- Turns a camera head by driving a bronze spur gear: module 0.8, 52 teeth, 20° pressure angle, centre distance 28.8 mm.
- Heights run from the motor's face. The bronze teeth stand from 4 to 9 mm.
- Motor shaft: 4 mm diameter, 13 mm long, with a flat 1.5 mm from its centre.
- Up to 0.47 N m at 195 rpm, in both directions.
- A mounting plate fills the first 3 mm. The housing leaves 11.4 mm round the motor's axis and 13.5 mm of height.
- It must come off the shaft from the open end, without disturbing the motor.
- Lightly greased, in dry nitrogen. 150 a year.

Centre distance and module leave 2 × 28.8 / 0.8 − 52 = 20 teeth. The tip radius is 8.8 mm, inside the 11.4 available.

The teeth sit from 4 to 9 mm, level with the gear and close to the motor's bearing. The hub goes on the outer side, from 9 to 13 mm. There its M2 set screw, at 11 mm, can be reached above the gear and bears on the shaft's flat.

The hub is 10 mm across, smaller than the 14 mm root circle, so the hob runs out freely over it.

Peak tooth force is 0.47 / 0.008 = 59 N. On a 5 mm face that bends the teeth with roughly 46 MPa. 42CrMo4 carries this without hardening. Steel also suits the pinion because its teeth mesh 2.6 times as often as the bronze ones. The blank is turned, hobbed, tapped and blackened.

The model, in build123d:

```python
"""Roll pinion."""

import math
from collections import namedtuple
from build123d import *

UP, DOWN, RIGHT, LEFT, BACK, FRONT = (0, 0, 1), (0, 0, -1), (1, 0, 0), (-1, 0, 0), (0, 1, 0), (0, -1, 0)
ACROSS = {UP: RIGHT, DOWN: RIGHT, RIGHT: BACK, LEFT: FRONT, BACK: LEFT, FRONT: RIGHT}
COARSE = {2: 0.4, 2.5: 0.45, 3: 0.5, 4: 0.7, 5: 0.8, 6: 1, 8: 1.25}  # ISO 261 pitches
LEAD_IN = 0.3


def polar(r, degrees):
    return r * math.cos(math.radians(degrees)), r * math.sin(math.radians(degrees))


def circle_of(r, count, start=0):
    return [polar(r, start + 360 * k / count) for k in range(count)]


Motor = namedtuple("Motor", "d length boss shaft reach flat screw holes")  # sizes at the face of a planetary gearmotor
ROLL_MOTOR = Motor(22, 46, 10, 4, 13, 1.5, 2, circle_of(8.5, 3, 30))
ROLL_WALL = 137
ROLL_MODULE = 0.8
ROLL_TEETH = (52, 20)
ROLL_GEAR_Y = (141, 146)
ROLL_SET_SCREW = 11
Holes = namedtuple("Holes", "kind d depth normal points through size recess", defaults=(False, 0, 0))


def tapped(d, depth, normal, points, through=False, pitch=0):
    return Holes("tap", d, depth, normal, points, through, pitch or COARSE[d])


def facing(point, normal):
    return Plane(point, ACROSS[normal], normal)


def at(point, normal=UP, spin=0):
    return facing(point, normal).location * Rot(0, 0, spin)


def chamfered(profile):
    """The corners (r, z, arc radius) of a profile given as (r, z), (r, z, chamfer) or (r, z, 0, radius of the arc that ends there)."""
    out = []
    for k, (r, z, c, arc) in enumerate((*p, 0, 0)[:4] for p in profile):
        for q in (profile[k - 1], profile[(k + 1) % len(profile)]) if c else ():
            f = c / math.hypot(q[0] - r, q[1] - z)
            out.append((r + f * (q[0] - r), z + f * (q[1] - z), 0))
        if not c:
            out.append((r, z, arc))
    return out


def half_section(profile):
    points = chamfered(profile)
    with BuildSketch(Plane.XZ) as section:
        with BuildLine():
            for a, b in zip(points, points[1:] + points[:1]):
                RadiusArc(a[:2], b[:2], -b[2]) if b[2] else Line(a[:2], b[:2])
        make_face()
    return section.sketch


def turned(profile):
    with BuildPart() as piece:
        revolve(half_section(profile), Axis.Z)
    return piece.part


def core_depth(holes):
    return holes.depth + 1.5 * holes.size + 0.1


def cutter(holes):
    r, deep = holes.d / 2, -holes.depth
    if holes.kind == "fit":
        wall = [(r + LEAD_IN, 0), (r, -LEAD_IN), (r, deep)]
    elif holes.kind == "sunk":
        wall = [(holes.size / 2, 0)] * bool(holes.recess) + [(holes.size / 2, -holes.recess), (r, r - holes.size / 2 - holes.recess), (r, deep)]
    elif holes.kind == "tap" and not holes.through:
        wall = [(r, 0), (r, deep), (r - holes.size / 2, deep), (r - holes.size / 2, -core_depth(holes))]
    else:
        wall = [(r, 0), (r, deep)]
    return turned([(0, 0), *wall, (0, wall[-1][1])])


def cut_holes(groups):
    for holes in groups:
        tool = cutter(holes)
        with Locations(*[at(p, holes.normal) for p in holes.points]):
            add(tool, mode=Mode.SUBTRACT)


def raise_on(plane, sketch, start, end, mode=Mode.ADD):
    """Extrudes a flat sketch between two heights over a plane."""
    extrude(plane.offset(start).from_local_coords(sketch), end - start, dir=plane.z_dir, mode=mode)


def half_tooth(module, teeth, r, backlash):
    """Half the angle, in degrees, that a 20 degree involute tooth takes up at radius r."""
    base = module * teeth / 2 * math.cos(math.radians(20))
    involute = lambda a: math.tan(a) - a
    return math.degrees((math.pi / 2 - backlash / module) / teeth + involute(math.radians(20)) - involute(math.acos(min(base / r, 1))))


def toothed(module, teeth, backlash, turn=0, tip=0):
    """The outline of a gear, with a tooth on +x."""
    pitch = module * teeth / 2
    root, tip = pitch - 1.25 * module, tip or pitch + module
    low, edges = max(root, pitch * math.cos(math.radians(20))), []
    for k in range(teeth):
        mid = turn + 360 * k / teeth
        spot = lambda r, side, step=0: polar(r, mid + step * 360 / teeth + side * half_tooth(module, teeth, r, backlash))
        rising, falling = [[spot(r, side) for r in (low, (low + tip) / 2, tip)] for side in (-1, 1)]
        edges += [Edge.make_line(spot(root, -1), rising[0])] if low > root else []
        edges += [Edge.make_three_point_arc(*rising), Edge.make_three_point_arc(rising[2], polar(tip, mid), falling[2]), Edge.make_three_point_arc(*falling[::-1])]
        edges += [Edge.make_line(falling[0], spot(root, 1))] if low > root else []
        edges += [Edge.make_three_point_arc(spot(root, 1), polar(root, mid + 180 / teeth), spot(root, -1, 1))]
    return Face(Wire(edges))


TRAIN_BACKLASH = 0.08


def spur_gear(module, teeth, profile, start, end):
    """A turned blank with teeth between two heights."""
    rim = module * (teeth / 2 - 1.6)
    with BuildPart() as gear:
        raise_on(Plane.XY, toothed(module, teeth, TRAIN_BACKLASH), start, end)
        Cylinder(rim - 0.5, 2 * end + 2, mode=Mode.SUBTRACT)
        revolve(half_section([(min(p[0], rim), *p[1:]) for p in profile]), Axis.Z)
    return gear.part


ROLL_TIPS = [ROLL_MODULE * (teeth / 2 + 1) for teeth in ROLL_TEETH]
PINION_TEETH, PINION_HUB = [y - ROLL_WALL for y in ROLL_GEAR_Y], 5
ROLL_PINION_PROFILE = [(ROLL_MOTOR.shaft / 2, PINION_TEETH[0], 0.3), (ROLL_TIPS[1], PINION_TEETH[0]), (ROLL_TIPS[1], PINION_TEETH[1]), (PINION_HUB, PINION_TEETH[1]),
                       (PINION_HUB, ROLL_MOTOR.reach, 0.3), (ROLL_MOTOR.shaft / 2, ROLL_MOTOR.reach)]
ROLL_PINION_HOLES = [tapped(2, 3.5, BACK, [(0, PINION_HUB, ROLL_SET_SCREW)], True)]

with BuildPart() as pinion:
    add(spur_gear(ROLL_MODULE, ROLL_TEETH[1], ROLL_PINION_PROFILE, *PINION_TEETH))
    cut_holes(ROLL_PINION_HOLES)

result = pinion.part
```
